Design the front of a type E socket in a rack strip: 200,000 a year, flame class V-0. Datum: face centre, x right, y up, depths back.

Plug side: well 38 mm across, 15 deep; 4.8 mm pins at (6.72, -6.72) and (-6.72, 6.72); fixed 4.8 mm earth pin at (7.07, 7.07), its 7 mm collar behind the floor.

The metal channel has lips 39.8 apart, 1.2 thick, flush with the face, and is 42 high behind. Rails face forward at 20.1, from y = ±16.2, with 1.2 mm ribs on their inner edges; its legs mustn't spread. Row width is 42.5; each insert reaches 0.6 behind its right neighbour.

Behind, a shutter plate bears on the floor's back at 16.5. A 1.6 mm back part seats at 27.8, held by 2.2 x 8 tapping screws at ±(12.02, 12.02). A 3.5 mm spring, axis at 21.7, runs lower-left, from 0.8 to 13.3 off the centre, and mustn't lift out. It lies in the open trough, 3.9 wide, of a sliding shutter, which pushes its near end 5.8 along and mustn't be blocked.

Plugs push with 100 N and pull with 54 N.

The well nearly fills the channel: 38 mm in a 39.5 mm face leaves 0.75 mm of plastic above and below. A full box round it has no room, so only a shallow rim, 3.2 mm deep, sits behind the lips and takes the pull. The well's own 1.5 mm wall runs back to the rails.

There it ends in two tongues 13 mm wide. They bear on the rails with about 58 mm² in all, so a 100 N push gives 1.7 MPa. They also hook outside the ribs and hold the legs together.

V-0 polycarbonate is injection moulded, and one mould half forms the well. The well tapers to 37.6 mm at its floor. Pin holes are 5.5 mm and the earth pin's hole 5 mm.

Two 4.6 mm bosses run from the floor to the back part and take its screws. A thin rib under the floor ends 0.3 mm above the spring and keeps it in place. The rim is offset 0.6 mm to cover the right seam.

The model, in OpenSCAD:

```openscad
// Socket front.

$fn = 96;
FINE = 288;  // for the well and what surrounds it
eps = 0.01;

HEIGHT = 44.4;
DEPTH = 45;
BODY_WALL = 1.2;
// between the front lips, which leave enough plastic beside the wells
OPENING = 39.8;
LIP_T = 1.2;
PORT_Y = 18.6;
PORT_R = 2.4;
INSIDE = HEIGHT - 2 * BODY_WALL;
RAIL = DEPTH / 2 - PORT_R;
// the modules hook over a rib on each rail, so that the legs can't spread
RAIL_Y = PORT_Y - PORT_R;
RAIL_RIB = 1.2;
SOCKET_W = 42.5;
SEAM = 0.05;
EDGE = 0.3;
LAP = 0.6;  // behind each seam a module reaches under its right neighbour, by the slack of the whole row
FACE_T = 2;
WALL = 1.7;
DRAFT = 0.5;
PLAY = 0.15;
BLEND = 0.5;
FACE_H = OPENING - 2 * PLAY;
BOX_H = INSIDE - 2 * PLAY;
SHOULDER = LIP_T + PLAY;
SKIRT = RAIL - PLAY;
HOOK_Y = RAIL_Y + RAIL_RIB + PLAY;
HOOK_W = 13;
GATE_OFF = 4.5;
GATE_RELIEF = [5, 0.3];  // room for the gate's scar
BOSS_D = 4.6;
PILOT = 1.85;
WELL_D = 38;
WELL_DEEP = 15;
TURN = -45;
WELL_WALL = 1.5;
RIM_DEEP = 3.2;
PINS_APART = 19;
PIN_HOLE = 5.5;
EARTH_OFF = 10;
EARTH_D = 4.8;
FLOOR_Z = -WELL_DEEP - WELL_WALL;
DECK_Z = -26;
DECK_T = 1.8;
BOSS_OFF = 17;
BACK_Z = DECK_Z - DECK_T;
SCREWS_AT = [for (side = [1, -1]) [0, side * BOSS_OFF]];
SHUTTER_TRAVEL = 5.8;
SPRING_D = 3.5;
SPRING_L = 12.5;
SPRING_Y = -0.8;
SPRING_Z = 4.3;

width = SOCKET_W - SEAM;
ring = WELL_D / 2 + WELL_WALL;

// How far a side moves over its depth by the mould's draft.
function lean(deep, angle = DRAFT) = deep * tan(angle);

// The back of the well's floor, turned with the pins; z leads away from the face.
module turned_floor() {
    translate([0, 0, FLOOR_Z])
        rotate([0, 0, TURN])
            mirror([0, 0, 1])
                children();
}

// A box with the child, a round body, in each corner.
module rounded(width, height, radius) {
    hull()
        for (x = [-1, 1], y = [-1, 1])
            translate([x * (width / 2 - radius), y * (height / 2 - radius), 0])
                children();
}

// A block that narrows upwards by the draft.
module drafted(width, height, deep, angle = DRAFT) {
    move = 2 * lean(deep, angle);
    linear_extrude(height = deep, scale = [1 - move / width, 1 - move / height])
        square([width, height], center = true);
}

// A round body that widens upwards from a blended end of the given radius.
module blended(radius, deep, angle) {
    middle = radius + lean(BLEND, angle) - BLEND / cos(angle);
    steps = 16;
    rotate_extrude()
        polygon(concat(
            [[0, 0]],
            [for (i = [0:steps])
                let (a = -90 + (90 - angle) * i / steps)
                [middle + BLEND * cos(a), i == 0 ? 0 : BLEND + BLEND * sin(a)]],
            [[radius + lean(deep, angle), deep], [0, deep]]
        ));
}

// A shallow box whose shoulders lie behind the body's lips
module face() {
    rotate([90, 0, 0])
        linear_extrude(height = FACE_H, center = true)
            polygon([
                [-width / 2, -SHOULDER],
                [-width / 2 + LAP, -SHOULDER],
                [-width / 2 + LAP, -SHOULDER - eps],  // sinks into the rim
                [width / 2, -SHOULDER - eps],
                [width / 2, -EDGE],
                [width / 2 - EDGE, 0],
                [-width / 2 + EDGE, 0],
                [-width / 2, -EDGE]
            ]);
}

module rim() {
    deep = RIM_DEEP - SHOULDER;
    translate([LAP, 0, -SHOULDER])
        mirror([0, 0, 1])
            rounded(width, BOX_H, BLEND)
                cylinder(h = deep, r1 = BLEND, r2 = BLEND - lean(deep));
}

module relief() {
    relief_lean = lean(RIM_DEEP - SHOULDER);
    translate([LAP + width / 2 - GATE_OFF, BOX_H / 2, -RIM_DEEP - eps])
        drafted(
            GATE_RELIEF[0] + 2 * relief_lean,
            2 * GATE_RELIEF[1] + 2 * relief_lean,
            RIM_DEEP - SHOULDER + 2 * eps
        );
}

module hollow() {
    corner = 0.8;
    translate([LAP, 0, -FACE_T])
        mirror([0, 0, 1])
            rounded(width - 2 * WALL, BOX_H - 2 * WALL, corner)
                blended(corner, RIM_DEEP - FACE_T + eps, DRAFT);
}

module skirt() {
    deep = SKIRT - FACE_T;
    translate([0, 0, -SKIRT])
        cylinder(h = deep + eps, r1 = ring - lean(deep, 2 * DRAFT), r2 = ring, $fn = FINE);
}

module well() {
    translate([0, 0, -WELL_DEEP])
        blended(
            WELL_D / 2 - lean(WELL_DEEP, 1.5 * DRAFT),
            WELL_DEEP + eps,
            1.5 * DRAFT,
            $fn = FINE
        );
}

// the shutter's room
module room() {
    room_deep = SKIRT + FLOOR_Z + eps;
    room_lean = lean(room_deep, 2 * DRAFT);
    room_r = WELL_D / 2 - 0.2;
    translate([0, 0, FLOOR_Z])
        mirror([0, 0, 1])
            intersection() {
                cylinder(h = room_deep, r1 = room_r, r2 = room_r + room_lean, $fn = FINE);
                drafted(WELL_D, 2 * HOOK_Y, room_deep, -2 * DRAFT);
            }
}

// leaves two tongues that hook over the rails' ribs
module beside_tongues() {
    translate([0, 0, -SKIRT - eps])
        linear_extrude(height = RAIL_RIB + eps)
            difference() {
                circle(r = ring, $fn = FINE);
                square([HOOK_W, BOX_H], center = true);
            }
}

// keeps the spring in the shutter
module keeper() {
    keeper_l = SPRING_L - SHUTTER_TRAVEL - 1.3;
    keeper_deep = FLOOR_Z - (DECK_Z + SPRING_Z + SPRING_D / 2 + 0.3);
    turned_floor()
        translate([0, SPRING_Y - SHUTTER_TRAVEL - 0.3 - keeper_l / 2, -eps])
            drafted(1.1, keeper_l, keeper_deep + eps);
}

// screw bosses, which pass through the shutter plate
module bosses() {
    deep = FLOOR_Z - BACK_Z;
    tip = BOSS_D / 2 - lean(deep);
    pilot_r = PILOT / 2 - 0.07;
    turned_floor()
        for (at = SCREWS_AT)
            translate(at)
                difference() {
                    rotate_extrude()
                        polygon([
                            [0, -eps],
                            [BOSS_D / 2, -eps],
                            [tip + lean(EDGE), deep - EDGE],
                            [tip - EDGE, deep],
                            [0, deep]
                        ]);
                    cylinder(h = deep + eps, r1 = pilot_r, r2 = pilot_r + lean(deep + eps));
                }
}

module pins() {
    turned_floor()
        for (x = [-PINS_APART / 2, PINS_APART / 2])
            translate([x, 0, -WELL_WALL - eps])
                cylinder(h = WELL_WALL + 2 * eps, d = PIN_HOLE);
}

module earth() {
    turned_floor()
        translate([0, EARTH_OFF, -WELL_WALL - eps])
            cylinder(h = WELL_WALL + 2 * eps, r = EARTH_D / 2 + 0.1);
}

module front() {
    difference() {
        union() {
            difference() {
                union() {
                    face();
                    difference() {
                        rim();
                        relief();
                    }
                }
                hollow();
            }
            skirt();
        }
        well();
        room();
        beside_tongues();
    }
}

difference() {
    union() {
        front();
        keeper();
        bosses();
    }
    pins();
    earth();
}
```
